Behind the sloping front of a toy robot's shell, a window pane, an LED display and its circuit board lie loose in a frame, and one part has to press the stack home from below. Take the point midway between two shell bosses as datum, x across and y rearward: the bosses are 4.7 mm across at their ends, stand at x ±13.2, end at z = 0 facing down and take 2.2 mm screws, while the board, 19.6 mm wide, has its underside 5.9 mm above the datum and rises rearward at 32°, with only the outer 2 mm along its side edges free of soldered parts. There is 5.5 mm of room below the bosses for part and screw heads, a fall may load the stack with 20 N, and 150,000 are needed a year.

The board is sloped but the screws are upright, so the part turns one into the other. It is a flat bar, 32.8 by 8.4 by 1.6 mm, with two wedges on top cut at 32° to match the board. They stand at x ±8.6 and are 1.4 mm thick, which keeps them on the free edges and leaves about 16 mm between them for soldered parts.

Wedges that reached right up to the board would only touch one of nominal thickness and not press it: one at the thin end of the usual ±0.16 mm would leave the stack loose by that much. So the wedges' tops stop 0.6 mm short of the board, measured square to the slope, and each is faced with a self-adhesive strip of soft foam 1 mm thick, which the screws squeeze to 0.6 mm. Under the thinnest board the foam is still squeezed by 0.24 mm.

In a fall each wedge passes on 10 N, 4.6 mm from its screw. That is 46 N·mm on a section of 3.6 mm³, or 13 MPa, which ABS carries. Bar and screw heads take about 3.5 mm of the 5.5 mm below.

Bar and wedges all draw in one line, so the injection mould needs no slide and parts under the bar.

The part in FreeCAD (millimetres):

```python
"""Display clamp. A bar with two wedges that press board, display and pane into the shell's frame.
The brief's datum, midway between the ends of the bosses, lies at (0, -45.6, 34.5) here."""

import math

import FreeCAD as App
import Part
from FreeCAD import Vector

DRAFT = 0.6
RIB = 1.2
CLEAR_D = 2.6
BOARD_T = 1.6
FOAM_T = 0.6  # room for the soft foam strip on each wedge, 1 mm thick before the screws squeeze it
SLOPE_ANGLE = 32
SLOPE = App.Placement(Vector(0, -50.5, 47.8), App.Rotation(Vector(1, 0, 0), SLOPE_ANGLE))
LEDGE = -1.3
PANE_T = 1
DISPLAY_T = 5
DISPLAY_SEAT = LEDGE - PANE_T - DISPLAY_T
DISPLAY_BOARD, CLAMP_Y, CLAMP_Z = (19.6, 34), -45.6, 34.5
DISPLAY_SCREWS = [(13.2, CLAMP_Y), (-13.2, CLAMP_Y)]


def outline(w, h, spot, z, r=0):
    """A rectangle centred on the spot, with its corners rounded if r is given."""
    x, y = spot
    a, b = w / 2 - r, h / 2 - r
    corners = [Vector(x + i * a, y + j * b, z) for i, j in ((1, 1), (-1, 1), (-1, -1), (1, -1))]
    if not r:
        return Part.makePolygon(corners + corners[:1])
    arcs = [Part.makeCircle(r, c, Vector(0, 0, 1), 90 * i, 90 * (i + 1)) for i, c in enumerate(corners)]
    edges = []
    for arc, following in zip(arcs, arcs[1:] + arcs[:1]):
        edges += [arc, Part.makeLine(arc.Vertexes[-1].Point, following.Vertexes[0].Point)]
    return Part.Wire(edges)


def pad(w, h, spot, start, end, r=0):
    """A slab from one level to another, narrowing by the draft."""
    inset = (end - start) * math.tan(math.radians(DRAFT))
    root = outline(w, h, spot, start, r)
    top = outline(w - 2 * inset, h - 2 * inset, spot, end, r - inset if r else 0)
    return Part.makeLoft([root, top], True, True)


above = Part.makeBox(60, 60, 30, Vector(-30, -30, 0))
above.Placement = SLOPE * App.Placement(Vector(0, 0, DISPLAY_SEAT - BOARD_T - FOAM_T), App.Rotation())
wedges = [
    pad(RIB + 0.2, 8, (s * (DISPLAY_BOARD[0] / 2 - 1.2), CLAMP_Y), CLAMP_Z, CLAMP_Z + 10).cut(above)
    for s in (1, -1)
]

bar = pad(2 * DISPLAY_SCREWS[0][0] + 6.4, 8.4, (0, CLAMP_Y), CLAMP_Z - BOARD_T, CLAMP_Z, 2)
for x, y in DISPLAY_SCREWS:
    bar = bar.cut(Part.makeCylinder(CLEAR_D / 2, BOARD_T + 2, Vector(x, y, CLAMP_Z - BOARD_T - 1)))

result = bar.multiFuse(wedges).removeSplitter()
Part.show(result)
```
